We need a strain relief for the cables on a gimbal's deck. Three flat ribbons, 0.08 mm thick, cross the deck side by side within 11 mm. They lie on a foam strip 11 × 3 mm and 0.8 thick, which should be squeezed by about 30% so that a tug doesn't reach their solder joints. A round bundle of fine wires, 1 mm across and wrapped in cloth there, crosses on the centre line above them. It has to be held too, yet be changed without disturbing the ribbons.

Datum is the deck's top face, at the middle of the strip. Two M1.2 screws go into the deck 6.6 mm to each side. A window in the deck begins 1.6 mm in front of the centre line, and a circuit board 3.6 mm behind it. The yearly need is 300,000.

The squeeze should come from the part's shape and not from the screwdriver. So the bar's ends sit hard on the deck, and a recess 11.1 mm long and 0.63 high takes foam and ribbons. Less the 0.08 mm ribbon, the foam keeps 0.55 of its 0.8 mm, a squeeze of 31%.

The bar is 3 mm wide, which fits between window and board, and 16.2 mm long with rounded ends round the 1.4 mm screw holes. Above the recess 0.92 mm is left; glass-filled nylon, PA6-GF30, keeps that span stiff.

On top stand two ribs, 1.1 mm high and 0.9 apart. They grip the 1 mm bundle by 0.05 mm a side, and chamfered crests let it be pressed in or lifted out with the screws left alone.

Everything draws up or down, so a two-plate mould does it.

CAD program (CadQuery, mm):

```python
"""Clamp bar."""

import cadquery as cq

FINE_LEAD_IN = 0.15
MOULD_WALL = 0.85
SCREW_CLEAR = 1.4
DECK_TOP = 26.5
CLAMP_W = 3
CLAMP_SEAT = 27.05
CLAMP_TOP = 28.05
CLAMP_SCREW_X = 6.6
FOAM_L = 11
CLIP_GAP, CLIP_H = 0.9, 1.1  # two ribs on the clamp bar grip the camera lead
RIBBON_T = 0.08


def level(z):
    """Sketch plane (x, y) that faces up."""
    return cq.Workplane("XY", origin=(0, 0, z))


bar = (
    level(0)
    .slot2D(2 * CLAMP_SCREW_X + CLAMP_W, CLAMP_W)
    .pushPoints([(-CLAMP_SCREW_X, 0), (CLAMP_SCREW_X, 0)])
    .circle(SCREW_CLEAR / 2)
    .extrude(CLAMP_TOP - DECK_TOP)
)
recess = level(0).rect(FOAM_L + 0.1, CLAMP_W).extrude(CLAMP_SEAT + RIBBON_T - DECK_TOP)
bar = bar.cut(recess)  # recess for the foam and the ribbons

rib_x = (CLIP_GAP + MOULD_WALL) / 2
ribs = (
    level(CLAMP_TOP - DECK_TOP)
    .pushPoints([(-rib_x, 0), (rib_x, 0)])
    .rect(MOULD_WALL, CLAMP_W)
    .extrude(CLIP_H)
)
bar = bar.union(ribs).edges("|Y and >Z").chamfer(FINE_LEAD_IN)

result = bar
```
